- At each end of a cam indexer's input shaft, this part backs the taper roller bearing's cup, sets its preload from outside and holds the shaft seal.
- Positions run along the shaft from the housing's side face.
- Sleeve round it: ends 15 mm outside. Clear bore 120.5 mm up to the side face, M120 × 2 thread to 20 mm inside, plain 110 mm bore from 28 mm inside. A brass-tipped M6 screw in its rim presses inward, 7.5 mm outside.
- Cup: 110 mm across, back face 40 mm inside. The turning cone and cage end level with it, 90 mm across.
- Shaft: 64.85 mm. Its track for a 65 × 90 × 10 mm lip seal ends 30 mm outside.
- Outward thrust: about 13 kN, of which 7.4 kN comes from the cam and the rest from the tapered rollers under side load.
- Turned by a hook spanner for 8 mm holes.
- Oil inside, dust and weld spatter outside; no drips.
- 240 a year.

Every working surface here is round about one axis, so the ring is turned, from C45. Only the six spanner holes are drilled. They sit in the 15 mm of rim that stands outside the sleeve.

The 2 mm pitch makes setting fine: 0.01 mm of travel is 1.8°, or 1.9 mm at the rim. The head is plain where the brass-tipped screw presses, so locking doesn't mark the thread. A 117 mm relief lets the threading tool run out.

The nose must touch only the cup. Its 96 mm bore, 5 mm deep, leaves 3 mm round the cage.

An O-ring groove in the 109.96 mm nose keeps oil from the thread. The O-ring passes through the thread untouched, because the nose is 10 mm smaller. The wall under the groove is 4.6 mm at its thinnest: 13,000 N / 1,454 mm² = 9 MPa, so the steel needs no hardening.

The seal presses into a 90 mm pocket from outside. Behind it, the 68 mm bore forms its stop and clears the shaft by 1.6 mm.

The model, in CadQuery:

```python
"""Preload ring."""

from math import hypot
import cadquery as cq

SLIP = 0.04
GAP = 0.5
EDGE = 1
GROOVE_W = 4
GROOVE_DEPTH = 2.4
BOX_W = 440
JOURNAL_D = 65
SHOULDER_Y = 146
TAPER_D = 110
TAPER_W = 34
CUP_Y = SHOULDER_Y + TAPER_W
RING_D = 120
INPUT_SEAL = (JOURNAL_D, 90, 10)
THREAD_L = 20
RING_RELIEF = (117, RING_D + GAP, -4, 0)
RING_L = BOX_W / 2 - CUP_Y
RING_BORE, RING_NOSE_BORE, RING_NOSE_L, RING_ORING_Z = 68, 96, 5, 34
RIM = 15  # the sleeve stands so far out of the housing, and the ring out of the sleeve
PIN_HOLES, PIN_HOLE_D, PIN_HOLE_L = 6, 8, 7  # round each rim, for a DIN 1810 B hook spanner
RING_OUTSIDE = [(RING_D, -2 * RIM, GAP), (RING_D, THREAD_L, EDGE), (TAPER_D - SLIP, THREAD_L), (TAPER_D - SLIP, RING_L, EDGE)]
RING_INSIDE = [(INPUT_SEAL[1], -2 * RIM, GAP), (INPUT_SEAL[1], INPUT_SEAL[2] - 2 * RIM), (RING_BORE, INPUT_SEAL[2] - 2 * RIM),
               (RING_BORE, RING_L - RING_NOSE_L), (RING_NOSE_BORE, RING_L - RING_NOSE_L), (RING_NOSE_BORE, RING_L)]


def turned(*steps):
    """Revolves an outline of (diameter, z) corners about Z; a third number chamfers that corner."""
    outline = [(d / 2, z) for d, z in chamfered(steps)]
    return cq.Workplane("XZ").polyline(outline).close().revolve(360, (0, 0, 0), (0, 1, 0))


def chamfered(steps):
    """The plain (diameter, z) corners of such an outline."""
    corners = []
    for before, (d, z, *edge), after in zip([steps[-1], *steps], steps, [*steps[1:], steps[0]]):
        for other in (before, after) if edge else ():
            share = edge[0] / hypot((other[0] - d) / 2, other[1] - z)
            corners.append((d + (other[0] - d) * share, z + (other[1] - z) * share))
        corners += [] if edge else [(d, z)]
    return corners


def groove(bore, outside, z0, z1):
    return cq.Workplane("XY", origin=(0, 0, z0)).circle(outside / 2).circle(bore / 2).extrude(z1 - z0)


def oring_groove(d, z):
    """Floor, outside, start and end of the groove in a spigot."""
    return d - 2 * GROOVE_DEPTH, d + GAP, z - GROOVE_W / 2, z + GROOVE_W / 2


def rim_holes(body, d, z):
    """Drilled holes for the hook spanner's pin"""
    pin = cq.Workplane("YZ", origin=(d / 2 - PIN_HOLE_L, 0, z)).circle(PIN_HOLE_D / 2).extrude(PIN_HOLE_L)
    for i in range(PIN_HOLES):
        body = body.cut(pin.rotate((0, 0, 0), (0, 0, 1), i * 360 / PIN_HOLES))
    return body


# plain head, M120 x 2, and a nose that touches only the cup
ring = (
    turned(*RING_OUTSIDE, *RING_INSIDE[::-1])
    .cut(groove(*RING_RELIEF))
    .cut(groove(*oring_groove(TAPER_D, RING_ORING_Z)))
)
ring = rim_holes(ring, RING_D, -1.5 * RIM)

result = ring
```
